- Keeps hands out of the inlet of an axial smoke fan, 810 across, that turns at 2,400 rpm.
- Rule: ISO 13857. For slots wider than 12 and up to 20 mm it asks for 120 mm to the moving part.
- Fixing points: twelve posts with M6 threads on an 860 circle. Their ends stand 127 mm outside the impeller.
- Round it is the flared inlet bell, about 975 across inside at this height. The gap between guard and bell must stay under 12 mm.
- The fan needs its air: open area of at least 0.4 m².
- A person leans on it: 100 N on any single bar.
- Sooty, wet air. 40 a year.

With the posts given, a guard 4 mm thick puts its outer face 131 mm from the impeller. That permits slots of up to 20 mm, and I take 17.

The guard is one laser-cut disc of S235, 964 across, powder coated. It lies in the bell's mouth with a gap of about 6 mm. Welded wire would need a jig, and 40 a year don't repay it.

Seventeen rings of curved slots stand at a pitch of 24, which leaves bars 7 mm wide. Twelve spokes of 8 mm divide them, and widen to 18 next to the screws. Together the slots open about 0.45 m². The middle stays solid, in front of the hub, where little air enters.

The longest bar spans about 230. With 100 N in its middle, 100 × 230 / 8 = 2.9 N m makes 154 MPa in 7 × 4 mm, below yield.

The model, in build123d:

```python
"""Fan guard."""

from math import cos, degrees, dist, pi, radians, sin
from build123d import *

SIDES = (-1, 1)


def polar(r, angle, about=(0, 0)):
    return about[0] + r * cos(radians(angle)), about[1] + r * sin(radians(angle))


CLEAR = {4: 4.3, 5: 5.5, 6: 6.6, 8: 9, 10: 11, 12: 13.5, 16: 17.5}
EDGE_BREAK, BREAK_FROM = 0.3, 45  # on cut edges that a hand meets; round holes under this diameter only lose their burr
RING_SCREWS = [polar(430, 15 + 30 * i) for i in range(12)]
GUARD_T = 4
GUARD_R = 482


def holes(points, d):
    """Round holes in the sketch at hand."""
    with Locations(*points):
        Circle(d / 2, mode=Mode.SUBTRACT)


def outline(points, r=0, mode=Mode.ADD):
    """A polygon with rounded corners in the sketch at hand."""
    with BuildSketch(mode=Mode.PRIVATE) as shape:
        Polygon(*points, align=None)
        if r:
            fillet(shape.vertices(), r)
    add(shape.sketch, mode=mode)


def break_edges(sheet, size, holes_from=BREAK_FROM):
    """Chamfers outline, windows and holes on both sides of the sheet at hand; size 0 leaves them square, as they are cut."""
    if not size:
        return
    faces, beside, rims, sides = sheet.faces(), {}, [], set()
    for face in faces:
        for edge in face.edges():
            beside.setdefault(edge, []).append(face)
    for _ in SIDES:
        side = [max((face for face in faces if face not in sides), key=lambda face: face.area)]
        for face in side:  # a side runs on through its bends
            for edge in face.edges():
                for other in (f for f in beside[edge] if f not in side):
                    angle = other.normal_at(edge @ 0.5).get_angle(face.normal_at(edge @ 0.5))
                    if angle < 2:
                        side.append(other)
                    elif angle > 60 and not (edge.is_closed and edge.length < pi * holes_from):
                        rims.append(edge)
        sides.update(side)
    chamfer(rims, size)


def slot_room(slot, t, size):
    """What a slot takes out of a sheet between z = 0 and t, with a chamfer at both mouths."""
    with BuildPart(mode=Mode.PRIVATE) as room:
        extrude(slot, t, dir=(0, 0, 1))
        if size:
            with BuildSketch():
                add(slot)
                offset(amount=size)
            extrude(amount=size, taper=45)
            mirror(about=Plane.XY.offset(t / 2))
    return room.part


GUARD_RINGS, GUARD_SLOT, GUARD_SPOKES = [78 + 24 * i for i in range(17)], 17, len(RING_SCREWS)
edge = EDGE_BREAK

screws = dist(RING_SCREWS[0], (0, 0))
half = {r: 180 / GUARD_SPOKES - degrees((GUARD_SLOT / 2 + (9 if abs(r - screws) < 20 else 4)) / r) for r in GUARD_RINGS}
slots = [slot_room(SlotArc(Edge.make_three_point_arc(polar(r, -a), (r, 0), polar(r, a)), GUARD_SLOT), GUARD_T, edge) for r, a in half.items()]
with BuildPart() as sector:
    with BuildSketch():
        Circle(GUARD_R)
        holes(RING_SCREWS, CLEAR[6])
    extrude(amount=GUARD_T)
    break_edges(sector, edge)
    with BuildSketch():
        outline([(0, 0), *(polar(2 * GUARD_R, s * 180 / GUARD_SPOKES) for s in SIDES)])
    extrude(amount=GUARD_T, mode=Mode.INTERSECT)
    add(slots, mode=Mode.SUBTRACT)
with BuildPart() as guard:
    first, *others = PolarLocations(0, GUARD_SPOKES) * sector.part
    add(first.fuse(*others, glue=True))

result = guard.part
```
